- Carries the tilt torque of a welding positioner from a gear at one side of the machine to a pinion at the other.
- Datum: mid-length. All positions are the same on both sides.
- Bearings: bore 90 mm, width 48, inner faces at 530. They must be clamped endwise from outside.
- Gear and pinion hubs: bore 89.94, from 360 to 530, with 25 mm keyways in line with each other. A loose tube keeps the hubs apart.
- Torque: 6.4 kN·m rated, 9.6 peak, in both directions.
- Tooth forces at rated torque: 76 kN on the pinion at 472, 38 kN on the gear at 476.
- Slow, intermittent turning, a few turns at a time.
- 12 a year.

Everything on this shaft has a 90 mm bore and the tube sets the spacing, so no shoulders are needed. One diameter from end to end can be sawn from heat-treated 42CrMo4 bar and ground. It is ground to 90.02, which presses the bearings on and leaves 0.08 of grip under the hubs.

The worst section is under the pinion, through the keyway. The near bearing's 70 kN, 82 mm away, bends it with 5.7 kN·m, and the torque comes on top. At peak the two combine to about 185 MPa, well below this steel's yield.

Both keyways are 140 long and 9 deep, centred at 445, and lie on the same side, so they are milled in one clamping. The shaft is 1,154 long. Each end stops 1 mm short of the bearing's outer face, so a plate on the M16 thread in the end clamps the ring and not the shaft. The shaft is 0.02 larger than the bearings' bores, so sharp, square ends could score them as they are pressed on. A chamfer of 1 mm at 45° brings each end down to 88.02, which enters freely, and leaves 46 mm of seat under each bearing.

The model, in FreeCAD:

```python
"""Cross shaft."""

import math

import FreeCAD as App
import Part
from FreeCAD import Vector

PITCH = {3: 0.5, 4: 0.7, 5: 0.8, 6: 1, 8: 1.25, 10: 1.5, 12: 1.75, 16: 2, 20: 2.5, 24: 3, 30: 3.5}  # ISO 261
CORE = {3: 2.5, 4: 3.3, 5: 4.2, 6: 5, 8: 6.8, 10: 8.5, 12: 10.2, 16: 14, 20: 17.5, 24: 21, 30: 26.5}
SHAFT_D = 90
ROLLER_BEARING_W = 48
BEARING_X = 530
SHAFT_FIT = SHAFT_D + 0.02  # m5, for the bearings
SHAFT_HALF = BEARING_X + ROLLER_BEARING_W - 1
HUB_L = 170
HUB_X = BEARING_X - HUB_L
SHAFT_KEY_W = 25
SHAFT_KEY_H = 14
SHAFT_KEY_LENGTH = 140
SHAFT_KEY_IN_SHAFT = 9
SHAFT_KEY_X = HUB_X + HUB_L / 2
SHAFT_END_HOLE_D = 16
SHAFT_END_HOLE_DEPTH = 36
GRIP = 0.05  # interference of the keys in their keyways


def drill_depth(d, depth):
    return depth + 4 * PITCH[d]


def drill(shape, d, depth, origin, z):
    """A hole into the face at origin, along -z. A blind thread has its core hole and the drill's point below it."""
    core, deep = CORE[d] / 2, drill_depth(d, depth)
    down = z * -1
    thread = Part.makeCylinder(d / 2, depth, origin, down)
    core_hole = Part.makeCylinder(core, deep, origin, down)
    point = Part.makeCone(core, 0, core * math.tan(math.radians(31)), origin + down * deep, down)
    return shape.cut(thread).cut(core_hole).cut(point)


def keyway(z):
    """The cutter of a round-ended keyway, centred at height z."""
    x = SHAFT_D / 2 - SHAFT_KEY_IN_SHAFT
    r = (SHAFT_KEY_W - GRIP) / 2  # P9
    half = SHAFT_KEY_LENGTH / 2
    a = Vector(x, -r, z - half + r)
    b = Vector(x, r, z - half + r)
    c = Vector(x, r, z + half - r)
    d = Vector(x, -r, z + half - r)
    wire = Part.Wire([
        Part.Arc(a, Vector(x, 0, z - half), b).toShape(),
        Part.LineSegment(b, c).toShape(),
        Part.Arc(c, Vector(x, 0, z + half), d).toShape(),
        Part.LineSegment(d, a).toShape(),
    ])
    return Part.Face(wire).extrude(Vector(SHAFT_KEY_H, 0, 0))


shaft = Part.makeCylinder(SHAFT_FIT / 2, 2 * SHAFT_HALF, Vector(0, 0, -SHAFT_HALF))
shaft = shaft.makeChamfer(1, [e for e in shaft.Edges if isinstance(e.Curve, Part.Circle)])  # leads the bearings on
for s in (1, -1):
    shaft = shaft.cut(keyway(s * SHAFT_KEY_X))
for s in (1, -1):
    shaft = drill(shaft, SHAFT_END_HOLE_D, SHAFT_END_HOLE_DEPTH, Vector(0, 0, s * SHAFT_HALF), Vector(0, 0, s))

result = shaft
Part.show(result)
```
